A waste bin hangs by its rim under the deck of a coffee kiosk and is pulled out to the rear for emptying. Design the runner that carries one side of it.

- Datum: x from the bin's middle plane, y rearward from the front of its rim when home, z from the rim's underside.
- Bin: body 170 wide, rim 200 wide and 4 thick, 560 long plus a grip at the rear.
- The runner hangs from two steel tubes of the frame, with undersides at z 35, at y 320 to 360 and 560 to 600.
- It must stop the bin at y 0.
- Full bin: 15 kg, so about 75 N on each side. The front 320 mm has no support above.
- Wet coffee grounds, daily use.
- Both sides are needed: 240 a year.

The rim needs a ledge to slide on, and the frame tubes are 35 mm above it. A channel does both: its lower flange carries the rim and its upper flange is welded under the tubes. It is laser cut and bent from 1.5 mm DC01, 36.5 mm high with 15 mm flanges. The rim bears on 12 mm of flange, with 1 mm of play to the web. Bare DC01 would rust under wet grounds, so the runner is painted with the frame once it is welded in.

The front overhangs. About 43 N acts at 160 mm, which is 6.9 N m. With a section modulus of about 1,000 mm³ that gives 7 N/mm², so thin sheet is ample.

A tab bent across the front end stops the rim. Its bend is only 28.5 mm high, to stay clear of the flanges' bends. A tab of that height throughout would end 2.5 mm above the ledge and catch only the top 1.5 mm of the 4 mm rim, and a rounded or worn edge could slip under it. So the tab widens beyond its bend to the channel's full 36.5 mm, and covers the whole edge of the rim on either side. The upper flange also limits how far the bin's inner end can tip up while it is drawn out. The section is symmetrical about its middle height, so the same piece turned over serves the other side.

The part in CadQuery (millimetres):

```python
"""Runner."""

import cadquery as cq

SHEET = 1.5
BEND_R = 1.5
TUBE = 40
POST = 440  # middle of the posts from the middle of the kiosk
FRAME_OUT = POST + TUBE / 2
DECK_TOP = 968
DECK_LOW = DECK_TOP - SHEET
BIN_FRONT = -140
RUNNER_Z, RUNNER_W = 890, 15


def make_runner():
    """The right one; turned over it is the left one. The bin's rim slides in it up to the tab.

    x = 0 is the web's outer face, at the brief's x 102.5; y = 0 is the middle of the kiosk, at the brief's y 140;
    z = 0 is the web's middle height, at the brief's z 16.75.
    """
    half, start, t = (DECK_LOW - TUBE - RUNNER_Z) / 2, BIN_FRONT + BEND_R + 1, BEND_R + SHEET + 1
    outer_r = BEND_R + SHEET
    channel = (
        cq.Workplane("XZ", origin=(0, start + 4, 0))
        .moveTo(-RUNNER_W, -half)
        .lineTo(-outer_r, -half)
        .tangentArcPoint((0, -half + outer_r), relative=False)
        .lineTo(0, half - outer_r)
        .tangentArcPoint((-outer_r, half), relative=False)
        .lineTo(-RUNNER_W, half)
        .lineTo(-RUNNER_W, half - SHEET)
        .lineTo(-outer_r, half - SHEET)
        .tangentArcPoint((-SHEET, half - outer_r), relative=False)
        .lineTo(-SHEET, -half + outer_r)
        .tangentArcPoint((-outer_r, -half + SHEET), relative=False)
        .lineTo(-RUNNER_W, -half + SHEET)
        .close()
        .extrude(-(FRAME_OUT - start - 4))
    )
    tab = (
        cq.Workplane("XY")
        .moveTo(-RUNNER_W, BIN_FRONT - SHEET)
        .lineTo(-outer_r, BIN_FRONT - SHEET)
        .tangentArcPoint((0, BIN_FRONT + BEND_R), relative=False)
        .lineTo(0, start + 10)
        .lineTo(-SHEET, start + 10)
        .lineTo(-SHEET, BIN_FRONT + BEND_R)
        .tangentArcPoint((-outer_r, BIN_FRONT), relative=False)
        .lineTo(-RUNNER_W, BIN_FRONT)
        .close()
        .extrude(half - t, both=True)
    )
    # beyond its bend the tab covers the rim's whole edge
    cover = (
        cq.Workplane("XY", origin=(-RUNNER_W, BIN_FRONT - SHEET, 0))
        .box(RUNNER_W - t, SHEET, 2 * half, centered=(False, False, True))
    )
    return channel.union(tab).union(cover)


result = make_runner()
```
